To shut a lantern's starting torch, a lever presses this part on the tip of the torch's nozzle. The tip is a flat, 2 mm across, with a 0.25 mm orifice, and is the datum for the shut position. The lever holds the part in a cup on the nozzle's axis, 3.8 mm wide, with its rim 0.4 mm and its floor 2.8 mm above the tip. The lever bears with about 5 N and must never touch the nozzle itself. It seals kerosene mist at up to 3 bar for hours. When the torch burns, the lever swings 68 degrees and parks the part some 3 mm outside the flame tube, so it sees heat. It must stay in the cup without glue and be replaceable. Needed: 20,000 a year.

Heat beside the flame and contact with kerosene point to fluorocarbon rubber; nitrile would harden sooner there.

The form is a plain cylinder, 4 mm in diameter and 3 mm high. It is 0.2 mm wider than the cup, so it grips by its own squeeze and can be picked out and renewed. Both ends are alike, so it can't be put in wrongly, and a worn one can be turned over.

Rubber keeps its volume: squeezed from 4 to 3.8 mm, only 2.17 mm of the pad's height fits in the 2.4 mm deep cup. Standing on the cup's floor it so reaches 0.43 mm past the nozzle's tip. How far the tip sinks in is set by the 5 N: about 0.3 mm in rubber of 70 Shore A, with a modulus near 5.5 MPa. The lever then rests some 0.1 mm high, which does no harm. The 5 N spread over 3.1 mm² press with 1.6 MPa, five times the 0.3 MPa to be sealed. The pad stands 0.83 mm out of the cup, which keeps the metal rim some 0.5 mm off the nozzle.

I mould it: cut from 3 mm sheet, so small a disc would come out with hollow sides.

The model, in FreeCAD:

```python
"""Torch pad, drawn free, before the cup squeezes it.

Z runs up from its lower end: the nozzle's tip is at 0.2, the cup's floor at 3.
"""

import FreeCAD as App
import Part
from FreeCAD import Vector

PAD_D = 4
PAD_H = 3

result = Part.makeCylinder(PAD_D / 2, PAD_H)
Part.show(result)
```
